Two of these stand under an oil transformer of 2000 kg and bolt it down.

- Datum: middle of the skid, at floor level; x along it.
- Floor: a 3 mm sheet over two cross beams, at x = ±335. M12 bolts go down into the beams there.
- Tank: its flat bottom plate, 6.35 thick and 500 across in x, rests centrally on the skid. The load is 10 kN, spread over that width.
- Cooling fins overhang to x = ±460, beginning 114 mm above the underside of the bottom plate. A spanner must reach the bolts beneath them, from the ends.
- The skid must not stand out beyond the fins.
- Spilt oil and damp; painted with the tank.
- Yearly need: 240.

Rolled channel laid on its back gives a flat foot, two edges to weld the tank to, and an open trough in which the bolt heads are easy to reach. It needs only sawing and drilling. I take S235 channel, 101.6 wide, 50.8 high and 6.35 thick.

The skid spans 670 mm between the beams, with 10 kN spread over the middle 500. The moment is 5 kN x 335 - 5 kN x 125 = 1.05 kN m. At the tips of the flanges that is about 130 MPa, even without help from the tank's bottom plate, which closes the section once welded on.

A length of 760 leaves 45 mm beyond each bolt and stays 80 mm inside the fins. The two holes are 13.5 mm, for M12. They lie 85 mm outside the bottom plate, where a spanner can turn.

The part in build123d (millimetres):

```python
"""Skid."""

from build123d import *

BAR_T = 6.35
CLEAR = {4: 4.5, 5: 5.5, 6: 6.6, 8: 9, 10: 11, 12: 13.5, 16: 17.5}  # clearance hole for each thread
BOTH = (-1, 1)
SKID_BOLT_X = 335
SKID_L, SKID_W, SKID_H = 760, 101.6, 50.8
X, Y, Z = Vector(1, 0, 0), Vector(0, 1, 0), Vector(0, 0, 1)
CUT = Mode.SUBTRACT
CENTRE = [(0, 0)]


def about(size, middle=0):
    """The two ends of a size that lies about a middle."""
    return middle - size / 2, middle + size / 2


def grid(firsts, seconds):
    return [(a, b) for a in firsts for b in seconds]


def mirrored(*values):
    return sorted(side * value for value in values for side in BOTH)


def circles(d, spots=CENTRE):
    with BuildSketch() as sketch:
        with Locations(*spots):
            Circle(d / 2)
    return sketch.sketch


def channel_section(flange, height, wall):
    """Rolled channel with its back on the second axis."""
    with BuildSketch() as sketch:
        Rectangle(flange, height, align=(Align.MIN, Align.CENTER))
        with Locations((wall, 0)):
            Rectangle(flange, height - 2 * wall, align=(Align.MIN, Align.CENTER), mode=CUT)
    return sketch.sketch


def pad(axis, span, section, mode=Mode.ADD):
    """Extrudes a sketch along an axis, from one end of the span to the other."""
    plane, way = {"X": (Plane.YZ.offset(span[0]), X), "Y": (Plane.XZ.offset(-span[0]), Y), "Z": (Plane.XY.offset(span[0]), Z)}[axis]
    extrude(plane.location * section, amount=span[1] - span[0], dir=way, mode=mode)


def pocket(axis, span, section):
    pad(axis, span, section, CUT)


def holes(axis, span, d, spots=CENTRE):
    if spots:
        pocket(axis, span, circles(d, spots))


with BuildPart() as part:
    pad("X", about(SKID_L), Rot(Z=90) * channel_section(SKID_H, SKID_W, BAR_T))
    holes("Z", (0, BAR_T), CLEAR[12], grid(mirrored(SKID_BOLT_X), [0]))

result = part.part
```
